While fuses are changed on a tray of a 440 V cabinet, its unfused bars and links, and the bars' joints to the tray above, must stay out of a finger's reach. From the middle bar's centreline, the bars' front and the tray's underside, in millimetres: bars reach ±80, bolt heads 20.5 forward; links reach ±101, 35 behind; insulating combs, 210 long and 14 thick, lie 65 and 199 up, fronts 25 forward, the upper with a central M5 thread; the combs' M6 bolts, at ±95, have 14 mm washers, and their heads stand 5.5 out from those fronts; fuse bases reach ±201, covers 9 behind; contactors begin at ±209; their fuses, in threes measuring 78.5 x 94, leave forward at ±141, 132 up; a gear plate stands 73 behind, 226 high, its top lip 14 forward; the next tray's apron hangs down to 257, its back 47 forward; a steel shield under that tray, ±97 wide, hangs as low round the joints' sides and back, from 43 forward to 73 behind; a removable guard lies 49 forward. Air reaches 50 °C, and five per cabinet make 1,000 a year.

Everything unfused lies behind the combs' fronts, so the shroud rests on them. It is clear V0 polycarbonate, 2 mm thick, cut flat and folded hot along nine lines, which needs no mould.

Its face clears the bars' bolt heads by 4.5 mm, and its flanks clear the bars by 12 mm. Notches 15 mm high sit on the 14 mm combs and carry it, so a single M5 screw is enough. They begin at ±86 mm, and so let the combs' bolts through, whose washers begin at ±88 mm.

Between the combs, wings run out to ±207 mm over links and fuse bases. Each has a window of 81 × 97 mm, which passes three fuses, together 78.5 × 94 mm, while the terminals beside them stay covered.

Behind the next tray's apron a 20 mm gap would let a finger up to the bar joints. The top edge is therefore folded forward, to 3 mm below the apron and 4 mm behind it. At the sides the flanks end 7 mm below the shield round the joints, too little for a finger. The flanks are notched for the gear plate's lip, and above the plate they run on 28 mm past its front.

The part in build123d (millimetres):

```python
"""Bar shroud; y = 0 is the closed door's face, 95 in front of the bars' front, and y grows backward."""

from itertools import pairwise
from build123d import *

UP = (0, 0, 1)
BACK = (0, 1, 0)
RIGHT = (1, 0, 0)
CUT = Mode.SUBTRACT
SKIN = 1.5
FRAME = 2
BEND_RADII = {SKIN: 2}
CLEAR = {3: 3.4, 4: 4.5, 5: 5.5, 6: 6.6, 8: 9, 12: 13.5}
BAR_FRONT = 95
GEAR_Y = 168
GEAR_Z = 132
GEAR_TOP = 226
GEAR_LIP = 14
COMB_THICK = 14
COMB_CAP = 25
COMB_BOLT_X = 95
COMB_ZS = (GEAR_Z - 67, GEAR_Z + 67)
SHROUD_THICK = 2
SHROUD_HALF = 92
SHROUD_BACK = GEAR_Y - 3
SHROUD_ZS = (6, 254)
SHROUD_LIP_Y, SHROUD_HORN_Y, SHROUD_WING, FUSE_WINDOW = 52, GEAR_Y + 28, (207, 97), (81, 97)  # horns reach over the gear plate, wings over the fuse bases
FUSE_X = 141


def grid(us, vs):
    return [(u, v) for u in us for v in vs]


def block(x0, x1, y0, y1, z0, z1, mode=Mode.ADD):
    with Locations(((x0 + x1) / 2, (y0 + y1) / 2, (z0 + z1) / 2)):
        Box(abs(x1 - x0), abs(y1 - y0), abs(z1 - z0), mode=mode)


def along(axis, section, start, end, mode=Mode.ADD):
    """Extrudes a section drawn in (y, z), (x, z) or (x, y) along x, y or z."""
    plane, way = {"x": (Plane.YZ.offset(start), RIGHT), "y": (Plane.XZ.offset(-start), BACK), "z": (Plane.XY.offset(start), UP)}[axis]
    extrude(plane * section, amount=end - start, dir=way, mode=mode)


def circles(d, points=((0, 0),)):
    with BuildSketch() as sketch:
        with Locations(*points):
            Circle(d / 2)
    return sketch.sketch


def windows(wide, high, points=((0, 0),), radius=0):
    with BuildSketch() as sketch:
        with Locations(*points):
            if radius:
                RectangleRounded(wide, high, radius)
            else:
                Rectangle(wide, high)
    return sketch.sketch


def folded(t, *corners):
    """The section of sheet folded square at each corner; the metal lies to the left of the way."""
    face, radius = [Vector(*corner) for corner in corners], BEND_RADII.get(t, t)
    lefts = [Vector(UP).cross(b - a).normalized() * t for a, b in pairwise(face)]
    other = [face[0] + lefts[0], *[p + m + n for p, m, n in zip(face[1:], lefts, lefts[1:])], face[-1] + lefts[-1]]
    with BuildSketch() as sketch:
        Polygon(*face, *other[::-1], align=None)
        for p, q, m, n in zip(face[1:], other[1:], lefts, lefts[1:]):
            outer, inner = (p, q) if m.cross(n).Z > 0 else (q, p)
            fillet(sketch.vertices().sort_by_distance(outer)[0], radius + t)
            fillet(sketch.vertices().sort_by_distance(inner)[0], radius)
    return sketch.sketch


t, x, face, (low, top), (tip, wing) = SHROUD_THICK, SHROUD_HALF, BAR_FRONT - COMB_CAP, SHROUD_ZS, SHROUD_WING
with BuildPart() as part:
    for back, *ends in ((SHROUD_BACK, low, COMB_ZS[0]), (SHROUD_HORN_Y, COMB_ZS[1], top - 2 * t)):
        along("z", folded(t, (x, back), (x, face), (-x, face), (-x, back)), *ends)
    along("z", folded(t, (tip, wing), (x, wing), (x, face), (-x, face), (-x, wing), (-tip, wing)), *COMB_ZS)
    along("x", folded(t, (face, top - 3 * t), (face, top), (SHROUD_LIP_Y, top)), t - x, x - t)
    along("y", windows(2 * (tip - COMB_BOLT_X + 9), COMB_THICK + 1, grid((-tip, tip), COMB_ZS)), face - t, SHROUD_BACK, CUT)
    block(-tip, tip, SHROUD_BACK - GEAR_LIP, SHROUD_BACK, GEAR_TOP - FRAME - 3, GEAR_TOP + 3, CUT)
    block(-tip, tip, SHROUD_BACK, SHROUD_HORN_Y, COMB_ZS[1], GEAR_TOP + 3, CUT)
    along("y", windows(*FUSE_WINDOW, grid((-FUSE_X, FUSE_X), [GEAR_Z]), 3), wing - t, wing, CUT)
    along("y", circles(CLEAR[5], [(0, COMB_ZS[1])]), face - t, face, CUT)

result = part.part
```
